The last gear of an actuator's drive turns the ball screw at about 350 rpm, driven by a 38-tooth idler of module 1 with a 20 degree pressure angle and an 8 mm face, 45 mm from the screw's axis. Measured back from the screw bearing's rear face, the idler's teeth run from 1 to 9 mm, a retaining ring closes the 12 mm journal at 9 mm, a brake cup starts at 10.5 mm, and a 4 x 4 x 8 mm key stands 1.5 mm out of the journal; the screw may creep 1.5 mm either way as the brake wears. The bearing is a 6001 with an inner ring 17.1 mm across; it moves with the screw, and the boss round it starts 0.8 mm ahead of its rear face. The worst torque comes from hand winding against a stop, an estimated 3.5 Nm x 52 / 15 = 12 Nm at the screw, and 20,000 greased gears are needed a year for -40 to +85 °C.

Centres of 45 mm and a 38-tooth idler of module 1 leave 2 x 45 - 38 = 52 teeth. They are straight, so the gear can be pressed, sintered and hardened, with no tooth cutting for 20,000 a year.

At 12 Nm the teeth see 12 / 0.026 = 460 N. Over an 8 mm face, with a form factor of 0.4, that bends them at about 145 MPa, and at about 177 MPa once 1.5 mm of creep leaves only 6.5 mm in mesh. The key presses on 8 x 1.5 mm of the keyway with 1.8 kN, or 150 MPa; hardened sintered steel carries both.

The gear has only two levels. A hub 1 mm high bears on the bearing's inner ring and holds the teeth away from the parts round the bearing. It is 17 mm across, just within the 17.1 mm ring: a 19.5 mm hub would reach 1.2 mm past the ring all round, and rub on parts of the bearing that do not turn with it. The hub is open at the keyway, where its wall would be only 0.5 mm. The rear face is flat, because the brake cup stands only 1.5 mm behind it and wear can use up that gap.

The bore is 12.03 mm, and the keyway leaves 0.3 mm above the key, so the key cannot push the gear off centre.

The part in FreeCAD (millimetres):

```python
"""Output gear.

Z = 0 is the gear's rear face, 9 mm behind the bearing's rear face, and Z runs forward to the bearing.
X_OUTPUT and X_BEARING are the stations of these two faces along the screw, counted forward.
"""

import FreeCAD as App
import Part
from FreeCAD import Vector
from math import acos, cos, degrees, pi, radians, sin, sqrt, tan


def polar(r, angle, z=0):
    return Vector(r * cos(radians(angle)), r * sin(radians(angle)), z)


JOURNAL = 12
KEY = 4
KEY_WAY = 1.8
HUB_BORE = JOURNAL + 0.03
HUB_D = 17  # within the bearing's inner ring
X_BEARING = 7
OUTPUT_GEAR = (1, 52)
PRESSURE_ANGLE = 20
BACKLASH = 0.12
X_OUTPUT = -2
FACE = 8


def rod(d, z0, z1):
    return Part.makeCylinder(d / 2, z1 - z0, Vector(0, 0, z0))


def teeth(gear, z0, z1):
    """Involute spur teeth with round roots, the first on +X."""
    module, count = gear
    pitch, pressure = module * count / 2, radians(PRESSURE_ANGLE)
    base, foot, tip = pitch * cos(pressure), pitch - 1.05 * module, pitch + module
    step = 360 / count

    def flank(r, middle, side):
        roll = acos(base / r)
        half = (pi * module - BACKLASH) / 4 / pitch + tan(pressure) - pressure - tan(roll) + roll
        return polar(r, middle + side * degrees(half), z0)

    edges = []
    for middle in (k * step for k in range(count)):
        edges.append(Part.Arc(*[flank(r, middle, -1) for r in (foot, pitch, tip)]).toShape())
        edges.append(Part.LineSegment(flank(tip, middle, -1), flank(tip, middle, 1)).toShape())
        edges.append(Part.Arc(*[flank(r, middle, 1) for r in (tip, pitch, foot)]).toShape())
        root = polar(pitch - 1.25 * module, middle + step / 2, z0)
        edges.append(Part.Arc(flank(foot, middle, 1), root, flank(foot, middle + step, -1)).toShape())
    return Part.Face(Part.Wire(edges)).extrude(Vector(0, 0, z1 - z0))


def keyed_bore(d, width, top, corner, height):
    """Round bore with a keyway on +Y, its outer corners rounded."""
    r, x = d / 2, width / 2
    y = sqrt(r**2 - x**2)
    inset = corner * (1 - sqrt(0.5))
    right, left = Vector(x, y, 0), Vector(-x, y, 0)
    right_low, right_top = Vector(x, top - corner, 0), Vector(x - corner, top, 0)
    left_low, left_top = Vector(-x, top - corner, 0), Vector(-x + corner, top, 0)
    edges = [
        Part.Arc(left, Vector(0, -r, 0), right).toShape(),
        Part.LineSegment(right, right_low).toShape(),
        Part.Arc(right_low, Vector(x - inset, top - inset, 0), right_top).toShape(),
        Part.LineSegment(right_top, left_top).toShape(),
        Part.Arc(left_top, Vector(-x + inset, top - inset, 0), left_low).toShape(),
        Part.LineSegment(left_low, left).toShape(),
    ]
    return Part.Face(Part.Wire(edges)).extrude(Vector(0, 0, height))


bore = HUB_BORE

part = teeth(OUTPUT_GEAR, 0, FACE)
hub = rod(HUB_D, FACE, X_BEARING - X_OUTPUT)
slot = Part.makeBox(KEY + 0.05, HUB_D, X_BEARING - X_OUTPUT, Vector(-(KEY + 0.05) / 2, 0, FACE))  # opens the hub at the keyway
part = part.fuse(hub.cut(slot))
part = part.cut(keyed_bore(bore, KEY + 0.05, JOURNAL / 2 + KEY_WAY, 0.25, X_BEARING - X_OUTPUT))

result = part
Part.show(result)
```
